Lid for a slide-in battery, cemented to an ABS case. Take the case's rim as z = 0 and its front end as y = 0, with x = 0 in the middle.

The case is 36 x 86.5 mm outside with 2 mm corners and 0.9 mm walls. The tunnel it slides into leaves 1.2 mm above the rim. At the tunnel's mouth a notch at x = 10.5, 2.0 mm wide, rises 1.2 mm higher, and behind it the way is free to that height; use it so that the pack goes in only one way round.

Inside, the cells end 1.3 mm below the rim and at y = 74. A charging board lies from y = 1.05 to 11.45 with its top at z = -6.0; it is free to rise, and clear at x = ±14.2. Its USB socket, x = -9 and top at z = -3.4, sits in an 8 mm wide notch open to the rim. A latch tongue below hinges at y = 65 and ends at y = 84.2, its top at z = -20.7. Its tip may lift 1.5 mm at most, to keep it safely off the cell above.

Volume: 100,000 packs a year.

ABS cements well to the ABS case, and moulding lets a 0.9 mm plate carry everything that has to reach down into the pack.

Four short tongues fit inside the case's side walls with 0.1 mm of play and locate the lid sideways while the cement sets. Lengthwise these alone would let it slip about 3 mm forward and 0.8 mm back, so there are two more tongues, 3 mm wide and 1 mm deep, at x = 14, with their outer faces at y = 1.0 and y = 85.5, 0.1 mm off the end walls. Two ribs at x = ±14.2 end 0.03 mm above the charging board, so it cannot rise. A tab closes the open notch above the USB socket and leaves 0.6 mm over it.

One deep stop at the rear, 19.2 mm long, hangs over the latch's tip. It lets the tip lift 1.5 mm and then stops it, before the tongue reaches the cell. It stands behind the cells, where the way down is free. A single rib, 0.9 x 2.4 mm at its end, would be too slender to be a safe stop: it buckles at about 6 N if that end slips aside, and a thumb on the latch can load it with more. So the stop is a T of two 0.9 mm webs, each 6 mm wide: one from y = 78.6 to 84.6, the other from x = -3 to 3 across its rear end, where the raised tip bears. A hard thumb's 100 N stresses it to about 18 MPa, under half of what ABS stands, and it buckles only above 200 N.

On top, near the front, a key 1.2 mm wide and 1.2 mm high passes the mouth's notch with 0.4 mm each side. With the pack turned over, the key meets the edge of the mouth at once.

CAD program (build123d, mm):

```python
"""Battery lid. Here the case's rim lies at z = 33.6 and its front end at y = 8; x = 0 is the middle."""

import math
from build123d import *

THIN = 0.9
DRAFT = 1.0
RIB_DRAFT = 0.7
PACK_HALF, PACK_Y, PACK_Z, PACK_WALL = 18, (8, 94.5), (11.5, 34.5), THIN
PACK_KEY = (10.5, 1.2)
BULKHEAD_Y = 20
LATCH_T = 1.4
LATCH_ROOT = 73
LATCH_TIP = 92.2
LATCH_SWING = 4.6
PLUG_Z = 30.6
USB_X = -9


def outline(points, z=0.0, grow=0.0):
    """A closed outline through corners (x, y) or (x, y, radius), anticlockwise, moved outward by grow."""
    corners, edges, ends = [Vector(p[0], p[1], z) for p in points], [], []
    for k, p in enumerate(points):
        a, b = (corners[k] - corners[k - 1]).normalized(), (corners[(k + 1) % len(points)] - corners[k]).normalized()
        turn = math.atan2(a.cross(b).Z, a.dot(b))
        out = (Vector(a.Y, -a.X) + Vector(b.Y, -b.X)).normalized()
        tip, side = corners[k] + out * (grow / math.cos(turn / 2)), math.copysign(1, turn)
        r = max(p[2] + side * grow, 0.1) if len(p) > 2 and p[2] else 0
        leg = r * abs(math.tan(turn / 2))
        ends.append((tip - a * leg, tip - out * (side * r * (1 / math.cos(turn / 2) - 1)), tip + b * leg, r))
    for k, (start, middle, end, r) in enumerate(ends):
        edges += [Edge.make_three_point_arc(start, middle, end)] if r else []
        edges.append(Edge.make_line(end, ends[(k + 1) % len(ends)][0]))
    return Wire(edges)


def rect(x0, x1, y0, y1, r=0):
    (x0, x1), (y0, y1) = sorted((x0, x1)), sorted((y0, y1))
    return [(x0, y0, r), (x1, y0, r), (x1, y1, r), (x0, y1, r)]


def slab(points, z0, z1, draft=DRAFT, grow=0.0, on=Plane.XY):
    """An outline raised from z0 to z1; it narrows toward z1 by the draft."""
    less = abs(z1 - z0) * math.tan(math.radians(draft))
    return Solid.make_loft([outline(points, z0, grow), outline(points, z1, grow - less)], ruled=True).transform_shape(on.reverse_transform)


def pair(solid):
    return [solid, solid.mirror(Plane.YZ)]


def rib(a, b, z0, z1, thick=THIN):
    """A straight rib from a to b in the plan; it is thick at its free edge z0 and stands on a wall at z1."""
    run = Vector(*b) - Vector(*a)
    return slab(rect(0, run.length, -thick / 2, thick / 2), z0, z1, -RIB_DRAFT, on=Plane((*a, 0), run, (0, 0, 1)))


PACK_PLAN = rect(-PACK_HALF, PACK_HALF, *PACK_Y, 2)
LID_Z = PACK_Z[1] - PACK_WALL

(x, key), inside = PACK_KEY, PACK_HALF - PACK_WALL - 0.1
stop = PACK_Z[0] + LATCH_T + (LATCH_TIP - LATCH_ROOT) * math.tan(math.radians(LATCH_SWING))
with BuildPart() as lid:
    add(slab(PACK_PLAN, LID_Z, PACK_Z[1]))
    add([slab(rect(s * inside, s * (inside - 1.2), y, y + 5), LID_Z, LID_Z - 1) for s in (1, -1) for y in (24, 86)])  # tongues that locate it sideways while the cement sets
    add([slab(rect(12.5, 15.5, y, y + 1.2 * s), LID_Z, LID_Z - 1)
         for y, s in ((PACK_Y[0] + PACK_WALL + 0.1, 1), (PACK_Y[1] - PACK_WALL - 0.1, -1))])  # and two at the end walls that locate it lengthwise
    add(slab(rect(USB_X - 3.85, USB_X + 3.85, PACK_Y[0] + 0.05, PACK_Y[0] + 1.3), LID_Z, PLUG_Z + 0.2))
    add(pair(rib((14.2, PACK_Y[0] + 4), (14.2, BULKHEAD_Y - 4), PLUG_Z - 2.97, LID_Z)))  # hold the charging board down
    # a T that stops the latch short of the cell; a single rib would buckle under a thumb
    add([rib((0, LATCH_TIP - 5.6), (0, LATCH_TIP), stop, LID_Z), rib((-3, LATCH_TIP - 0.05), (3, LATCH_TIP - 0.05), stop, LID_Z)])
    add(slab(rect(x - key / 2, x + key / 2, PACK_Y[0] + 0.5, PACK_Y[0] + 10), PACK_Z[1], PACK_Z[1] + key))  # the key: the mouth refuses the pack any other way round

result = lid.part
```
